Two blowers feed a fuel cell stack with air, about 150 L/min together. Lead it to the cells' open flank.

Origin: the flank's middle; x points away from the cells, y along the stack toward the blowers, z up. The cells fill 232.5 by 42 mm. Flush with them, an end plate at each end has M3 threads at y ±122.75, z ±18; the one at -y may sit 2 mm either way. A 4 mm foam gasket, open over 232.5 by 34 mm, wants squeezing to 2.8 mm.

The blowers' outlets are upright 16 mm pipes at x -86 and -186, y 173, ending at z -12. Foam rings round them, 26 mm outside, lie on a roof at z -20 and also want 2.8 mm. On the way to them is a wall at x -14 with a notch 23 mm wide. The chassis floor is overhead at z 32, with openings from x -105 to -39 and -189 to -123, y 129 to 177, their corners rounded to 8 mm. 12 a year.

Trough, bend and two sockets in one piece are a job for printing, and PA12 powder needs no supports inside the duct. Walls are 1.4 mm.

The trough covers the gasket's window and stands 27 mm out, so air slows before it enters the cells. Pads 2.8 mm high bear on the end plates and set the gasket's squeeze, however hard the screws are turned. The holes at -y are slots, for the plate that may shift.

The duct is 22 mm outside, to pass the notch. Its 19.2 mm bore gives 290 mm², so 150 L/min moves at 8.6 m/s, a pressure loss of tens of pascals. It leaves the trough's end, turns on a 22 mm radius and runs across both pipes.

Each socket is bored 16.6 mm and has a 28 mm flange at z -17.2, which leaves the foam ring its 2.8 mm. A 6 mm prop on each rises to z 32. The far one just catches the floor; the near one ends in an opening, so its seal is to be tested.

CAD program (CadQuery, mm):

```python
"""Inlet manifold, with the brief's origin and axes. Its duct runs toward the blowers and across, with a socket over each outlet and a prop over that; only the far prop meets the chassis floor.
The constants that place stack, duct and blowers are in the aircraft's axes, whose x and y point the other way; the stack's rear end is at -y here."""

import cadquery as cq

CLEAR = {3: 3.4, 4: 4.5}
PLATE = 2
DECK_Z = 257
CORNER_R = 4  # outer corners of the plate that forms both ears
CELLS, CELL_L, CELL_H = 75, 228, 42
MEMBRANE_T, SEPARATOR_T, FIN_H = 1.3, 0.1, 1.7
CELL_T = MEMBRANE_T + SEPARATOR_T + FIN_H
STACK_Y, STACK_Z = 89, 225
STACK_L = CELLS * CELL_T
STACK_FLOAT = 2  # the stack may come out so much longer or shorter: whatever is screwed to the rear end plate has slots
COLLECTOR_T = 0.5
INSULATOR_T = 1
END_T = 10
END_Y = STACK_L / 2 + COLLECTOR_T + INSULATOR_T  # inner face of an end plate, from the stack's middle
OUTER_Y = END_Y + END_T
MANIFOLD_SCREWS_Z = (-18, 18)
SHELL = 1.4
GASKET_SET = 2.8
GASKET_RIM = 4
MANIFOLD_DEPTH = 24
EAR_T = 3
DUCT_D = 22
DUCT_Y = -84
BLOWERS_X = (-50, 50)
BLOWER_OUT = 16
BLOWER_OUT_X = 22
BOX_SHOULDER = 205
OUTLET_SEAL = 26
OUTLET_PLAY = 0.6

GASKET_WINDOW = (STACK_L, CELL_H - 2 * GASKET_RIM)
MANIFOLD_SEAT = GASKET_SET + EAR_T


def rounded_block(start, end, width, height, radius, y=0):
    """A block from x = start to x = end, with its edges along x rounded."""
    return (
        cq.Workplane("YZ", origin=(start, y, 0))
        .rect(width, height)
        .extrude(end - start)
        .edges("|X")
        .fillet(radius)
    )


def manifold(depth):
    """A trough over one flank of the cells, with an ear on each end plate. The origin is the middle of that flank, x points away from it,
    and the slotted ear is at -y."""
    width, height = GASKET_WINDOW
    screw_y = END_Y + END_T / 2
    body = rounded_block(GASKET_SET, MANIFOLD_SEAT, 2 * (OUTER_Y + STACK_FLOAT), CELL_H + 4, CORNER_R)
    for s in (-1, 1):
        body = body.union(
            rounded_block(0, GASKET_SET, CLEAR[3] + 3 + STACK_FLOAT, CELL_H + 3, 2, y=s * (screw_y + STACK_FLOAT / 2))
        )
    body = body.union(rounded_block(MANIFOLD_SEAT, depth, width + 2 * SHELL, height + 2 * SHELL, 1 + SHELL))
    body = body.cut(rounded_block(GASKET_SET, depth - SHELL, width, height, 1))
    holes = (
        cq.Workplane("YZ")
        .pushPoints([(screw_y, z) for z in MANIFOLD_SCREWS_Z])
        .circle(CLEAR[3] / 2)
        .extrude(MANIFOLD_SEAT)
    )
    slots = (
        cq.Workplane("YZ")
        .pushPoints([(-screw_y, z) for z in MANIFOLD_SCREWS_Z])
        .slot2D(2 * STACK_FLOAT + CLEAR[3], CLEAR[3])
        .extrude(MANIFOLD_SEAT)
    )
    return body.cut(holes).cut(slots)


DUCT_X = MANIFOLD_SEAT + DUCT_D / 2 - 1
SOCKET_L = STACK_Z - BOX_SHOULDER - GASKET_SET

run, bend = STACK_Y - DUCT_Y, DUCT_D
sockets = [-CELL_L / 2 - x - BLOWER_OUT_X for x in BLOWERS_X]
socket_points = [(x, run) for x in sockets]


def duct(inset):
    """The duct's outside, or its bore if inset by the wall."""
    start = STACK_L / 2 - inset
    path = (
        cq.Workplane("XY")
        .moveTo(DUCT_X, start)
        .lineTo(DUCT_X, run - bend)
        .tangentArcPoint((DUCT_X - bend, run), relative=False)
        .lineTo(min(sockets) - DUCT_D / 2 - 4 + inset, run)
    )
    return cq.Workplane("XZ", origin=(DUCT_X, start, 0)).circle(DUCT_D / 2 - inset).sweep(path)


def socket_cylinders(d, bottom, length):
    """A cylinder on the axis of each socket."""
    return cq.Workplane("XY", origin=(0, 0, bottom)).pushPoints(socket_points).circle(d / 2).extrude(length)


socket_d = BLOWER_OUT + OUTLET_PLAY
result = (
    manifold(MANIFOLD_DEPTH + 3)
    .union(duct(0))
    .union(socket_cylinders(socket_d + 2 * SHELL, -SOCKET_L, SOCKET_L))
    .union(socket_cylinders(OUTLET_SEAL + 2, -SOCKET_L, PLATE))
    .union(socket_cylinders(6, 0, DECK_Z - STACK_Z))
    .cut(duct(SHELL))
    .cut(socket_cylinders(socket_d, -SOCKET_L, SOCKET_L))
)
```
